An aerial stands under a cone-shaped plastic cover on top of an equipment case. I'm after the floor that carries both.

Zero is the cone's axis at its lower rim. The cone is 282 mm across at the rim and 84 mm at a height of 250, with a 2.8 mm wall; it can be drilled wherever you need. The aerial is 40 mm across, weighs 0.3 kg, stands on the axis and has two M5 fixing holes at 36 mm to either side.

Below, everything rests on one round pedestal of 70 mm diameter, 45 mm off the axis, square to the line of the aerial's holes. It has three M6 holes on a 50 mm circle, one of them pointing straight away from the axis, and the aerial's lead comes up through its middle in a bush for a 20 mm hole. The cone must be removable from outside. Expect vibration and rain. 50 a year.

The floor must hold a leaning plastic wall without a ring or a casting. A disc of 3 mm aluminium 5052-H32 with tabs folded up from it does that, laser cut and bent on a standard brake.

The disc is 272 mm across and fits inside the cone's rim with 0.6 mm of play. The cone leans in by 21.6 degrees, so six tabs are folded through 111.6 degrees to lie against it. Each is 20 mm wide and 22 mm long, with a 4.5 mm bend radius and a 3 mm relief cut on each side, so the folds don't tear into the disc. A flat tab touches a round wall with its corners, and its middle stands only 0.4 mm off.

Each tab has a pressed-in M5 nut, so the cone's screws go in from outside. Two more nuts hold the aerial.

For the pedestal there are three 6.6 mm holes and a 20 mm hole for the lead's bush. The load is small: about 1.3 kg at 45 mm is 0.6 N m at rest.

The part in FreeCAD (millimetres):

```python
"""Large cone base."""

import math
import FreeCAD as App
import Part
from FreeCAD import Vector


def sin(degrees):
    return math.sin(math.radians(degrees))


def cos(degrees):
    return math.cos(math.radians(degrees))


def tan(degrees):
    return math.tan(math.radians(degrees))


ALU, ALU_BEND = 3, 4.5  # aluminium sheet and its inner bend radius
CLEAR = {3: 3.4, 4: 4.5, 5: 5.5, 6: 6.6, 8: 9, 10: 11, 12: 13.5, 20: 20.5}  # clearance holes by thread
CLINCH = {4: (5.4, 7.9, 2), 5: (6.4, 8.7, 2), 6: (8.7, 11, 4)}  # self-clinching nuts: hole, body, height
GROMMET_HOLE = 20
LARGE_CONE = (282, 84, 250)
CONE_WALL = 2.8
RADOME_SCREWS, TAB_W, TAB_L = 6, 20, 22
PEDESTAL_PCD = 50
PEDESTAL_OFF = 45
AERIAL_EARS = 36

Z = Vector(0, 0, 1)


def polar(pcd, count, start=0):
    return [(pcd / 2 * cos(start + 360 * k / count), pcd / 2 * sin(start + 360 * k / count)) for k in range(count)]


def cone_lean(cone):
    return math.degrees(math.atan((cone[0] - cone[1]) / 2 / cone[2]))


def tab_gap(cone):
    """How far the middle of a flat tab stands off the round wall."""
    return TAB_W ** 2 / (4 * cone[0] - 150)


def tab_line(cone):
    """Where a tab is folded up from a cone's base, so that its corners meet the wall."""
    lean, outer = cone_lean(cone), ALU + ALU_BEND
    x = cone[0] / 2 - outer * tan(lean) - (CONE_WALL + outer) / cos(lean) - tab_gap(cone)
    return (x, TAB_W / 2), (x, -TAB_W / 2)


def folded_tab(cone):
    """The bend and the tab behind it, with the hole for its clinching nut."""
    (x, y), (_, y_end) = tab_line(cone)
    angle = 90 + cone_lean(cone)
    hinge, axis = Vector(x, 0, ALU + ALU_BEND), Vector(0, -1, 0)

    rim = Part.Face(Part.makePolygon([
        Vector(x, y, 0), Vector(x, y_end, 0), Vector(x, y_end, ALU), Vector(x, y, ALU), Vector(x, y, 0)]))
    bend = rim.revolve(hinge, axis, angle)

    # the tab is drawn flat, then swung up about the hinge
    tab = Part.makeBox(TAB_L, TAB_W, ALU, Vector(x, -TAB_W / 2, 0))
    tab = tab.cut(Part.makeCylinder(CLINCH[5][0] / 2, ALU + 2, Vector(x + TAB_L - 9, 0, -1)))
    return [bend, tab.rotated(hinge, axis, angle)]


PEDESTAL_SCREWS = [(PEDESTAL_OFF + x, y) for x, y in polar(PEDESTAL_PCD, 3)]
AERIAL_SCREWS = [(0, -AERIAL_EARS), (0, AERIAL_EARS)]


def base_holes():
    """What each radome's base has for its pedestal, its lead and its aerial."""
    holes = []
    for spots, d in ((PEDESTAL_SCREWS, CLEAR[6]), ([(PEDESTAL_OFF, 0)], GROMMET_HOLE), (AERIAL_SCREWS, CLINCH[5][0])):
        for x, y in spots:
            holes.append(Part.makeCylinder(d / 2, ALU + 2, Vector(x, y, -1)))
    return holes


cone = LARGE_CONE

line, lean = tab_line(cone), cone_lean(cone)
x = line[0][0]
notch = [
    Part.makeBox(30, TAB_W, ALU + 2, Vector(x, -TAB_W / 2, -1)),
    # bend reliefs
    Part.makeBox(30, ALU, ALU + 2, Vector(x - 2, TAB_W / 2, -1)),
    Part.makeBox(30, ALU, ALU + 2, Vector(x - 2, -TAB_W / 2 - ALU, -1)),
]
notch = notch[0].multiFuse(notch[1:]).removeSplitter()
tab = folded_tab(cone)
angles = [30 + 360 * k / RADOME_SCREWS for k in range(RADOME_SCREWS)]

base = Part.makeCylinder(cone[0] / 2 - ALU * tan(lean) - CONE_WALL / cos(lean) - 0.6, ALU)
base.rotate(Vector(), Z, angles[0])  # puts the seam of the rim in a notch
base = base.cut([notch.rotated(Vector(), Z, a) for a in angles])
base = base.multiFuse([piece.rotated(Vector(), Z, a) for a in angles for piece in tab]).removeSplitter()
base = base.cut(base_holes())

result = base
Part.show(result)
```
